Each rotor arm of a large drone folds for transport about one pin, which also carries half of the arm's bending in flight. 160 are needed a year.

Heights are measured down from the fork's top face:
- Fork cheeks from 0 to 9 and from 49 to 58 mm, each with a 10 H7 hole.
- Between them, the arm's two bronze bushes, bore 10.03, at 9 to 19 and 39 to 49 mm.
- The nearest neighbour on the fork's faces is 15 mm from the pin's axis.

At full thrust the pin takes 196 N·m: the bushes push it in opposite directions with 6.5 kN each. The arm swings 133° by hand, a few times a day. The pin must not work out under vibration, must come out for service with hand tools, and must not rust in rain.

Bending decides the material. The bushes' 196 N·m is held by the fork cheeks, whose centres are 49 mm apart, with 4.0 kN each. That acts 9.5 mm from the bush centre and bends the pin with 38 N·m. A 9.96 mm shank has a section modulus of 97 mm³, so it sees about 390 MPa. Hardened and tempered 42CrMo4 takes this with room to spare.

The pin is a plain turned part with nickel plating against rust. The shank is 0.04 mm under the hole, to go in by hand. A head 15 mm across and 3 high rests on the fork's top face and stays inside the 15 mm of free radius.

The shank is 62 mm long. A groove 1.1 wide and 8 mm in diameter starts 58.1 mm below the head, just clear of the fork, and takes a snap-on retaining clip. The groove lies outside the loaded length, so it weakens nothing. A 0.5 mm chamfer leads the end into the bushes.

The part in build123d (millimetres):

```python
"""Hinge pin."""

from build123d import *

LEAD_IN = 0.5
PIN_PROFILE = [(0, -62), (4.98, -62, LEAD_IN), (4.98, -59.2), (4, -59.2), (4, -58.1), (4.98, -58.1, 0.3), (4.98, 0), (7.5, 0), (7.5, 3, LEAD_IN), (0, 3)]


def outline(points, plane=Plane.XY, radius=0):
    """A polygon with rounded corners; a third number gives a corner a radius of its own."""
    radii = [p[2] if len(p) > 2 else radius for p in points]
    with BuildSketch(plane) as sketch:
        Polygon(*[p[:2] for p in points], align=None)
        for size in sorted(set(radii) - {0}):
            corners = sketch.vertices()
            fillet([corners.sort_by_distance((*p[:2], 0))[0] for p, r in zip(points, radii) if r == size], size)
    return sketch.sketch


def chamfered(profile):
    """The corners of a turned profile, with its chamfers."""
    points = []
    for before, (r, z, *size), after in zip([profile[-1], *profile], profile, [*profile[1:], profile[0]]):
        ways = [(Vector(*p[:2]) - Vector(r, z)).normalized() for p in (before, after)]
        points += [(r + way.X * size[0], z + way.Y * size[0]) for way in ways] if size else [(r, z)]
    return points


def turned(profile):
    return outline(chamfered(profile), Plane.XZ)


with BuildPart() as pin:
    revolve(turned(PIN_PROFILE), Axis.Z)

result = pin.part
```
